For a solar-powered model, design the small gear on the motor's shaft that turns a 48-tooth gear six times slower. The shaft is 2.0 mm in diameter, ends 10.5 mm from the motor's face, turns at 1,820 rpm and gives up to 0.61 mN m. The driven gear is module 0.5 with a 20° pressure angle, 24.56 mm over its tips, 22.2 mm at its roots and 3 mm wide, with its profile shifted inward by 0.4 module and its teeth thinned by a further 0.18 mm for backlash; its middle is 7.75 mm from the motor's face and wanders 0.4 mm either way, and the centres lie between 13.97 and 14.1 mm apart. The pair runs dry and must waste little of a very small supply, the motor with its pinion must draw out through a 6.3 mm hole, and 50,000 are needed a year.

Six to one on 48 teeth means 8 teeth, and on so small a gear the shaft leaves little material. I shift the profile outward by 0.4 module. The root radius is then 1.53 mm, which leaves a wall of 0.54 mm round the bore, and the teeth are thicker.

The tips are 5.36 mm across, so the pinion passes the 6.3 mm hole. At 13.97 mm they clear the other gear's roots by 13.97 − 2.68 − 11.1 = 0.19 mm.

It is 5.5 mm wide, from 5 mm off the motor's face to the shaft's end. That covers the 3 mm gear with 1.25 mm to spare on each side, more than the 0.4 mm it wanders, and gives a long grip on the shaft.

The bore is 1.98 mm, a light press on 2.0 mm, with a small countersink at one end to start it. Moulded acetal runs dry with low friction, and the tooth force is only 0.61 / 2 = 0.3 N.

The model, in FreeCAD:

```python
"""Pinion, about z. Its middle, at z = 0, lies 7.75 mm from the motor's face; the countersunk end, at -z, faces the motor."""

import math
import FreeCAD as App
import Part
from FreeCAD import Vector

PRESS_BORE = 1.98
LEAD_IN = 0.3
MODULE = 0.5
PRESSURE_ANGLE = 20
PINION_TEETH = 8
SHIFT = 0.4
ROOT_ROUND = 0.12
PINION_ROOT = 1.53
PINION_TIP = 2.68
PINION_W = 5.5


def polar(radius, angle):
    return Vector(radius * math.cos(math.radians(angle)), radius * math.sin(math.radians(angle)), 0)


def teeth(count, shift, root, tip, backlash=0):
    """An involute spur gear's outline, with a tooth on +x."""
    pitch, alpha = MODULE * count / 2, math.radians(PRESSURE_ANGLE)
    base = pitch * math.cos(alpha)
    thickness = MODULE * (math.pi / 2 + 2 * shift * math.tan(alpha)) - backlash

    def flank(radius, side):
        roll = math.acos(min(base / radius, 1))
        half_tooth = math.degrees(thickness / (2 * pitch) + math.tan(alpha) - alpha - math.tan(roll) + roll)
        return polar(radius, side * (180 / count - half_tooth))

    def spline(points):
        curve = Part.BSplineCurve()
        curve.interpolate(points)
        return curve.toShape()

    radii = [root + ROOT_ROUND, *(base + (tip - base) * share for share in (0.1, 0.5, 1.05))]
    lower, upper = ([flank(r, side) for r in radii] for side in (-1, 1))
    outside = Vector(tip + MODULE, 0, 0)
    gap = Part.Face(Part.Wire([
        Part.Arc(lower[0], Vector(root, 0, 0), upper[0]).toShape(),
        spline(upper),
        Part.LineSegment(upper[-1], outside).toShape(),
        Part.LineSegment(outside, lower[-1]).toShape(),
        spline(lower),
    ]))

    # The circle starts in a gap, so that no tooth's tip is split
    centre, axis = Vector(0, 0, 0), Vector(0, 0, 1)
    disc = Part.Face(Part.Wire([Part.makeCircle(tip)])).rotated(centre, axis, 180 / count)
    gaps = [gap.rotated(centre, axis, (i + 0.5) * 360 / count) for i in range(count)]
    return disc.cut(gaps).Faces[0]


outline = teeth(PINION_TEETH, SHIFT, PINION_ROOT, PINION_TIP)
pinion = outline.extrude(Vector(0, 0, PINION_W / 2))
pinion = pinion.fuse(outline.extrude(Vector(0, 0, -PINION_W / 2))).removeSplitter()

end = Vector(0, 0, -PINION_W / 2)
pinion = pinion.cut(Part.makeCylinder(PRESS_BORE / 2, PINION_W, end))
pinion = pinion.cut(Part.makeCone(PRESS_BORE / 2 + LEAD_IN / 2, PRESS_BORE / 2, LEAD_IN / 2, end))

result = pinion
Part.show(result)
```
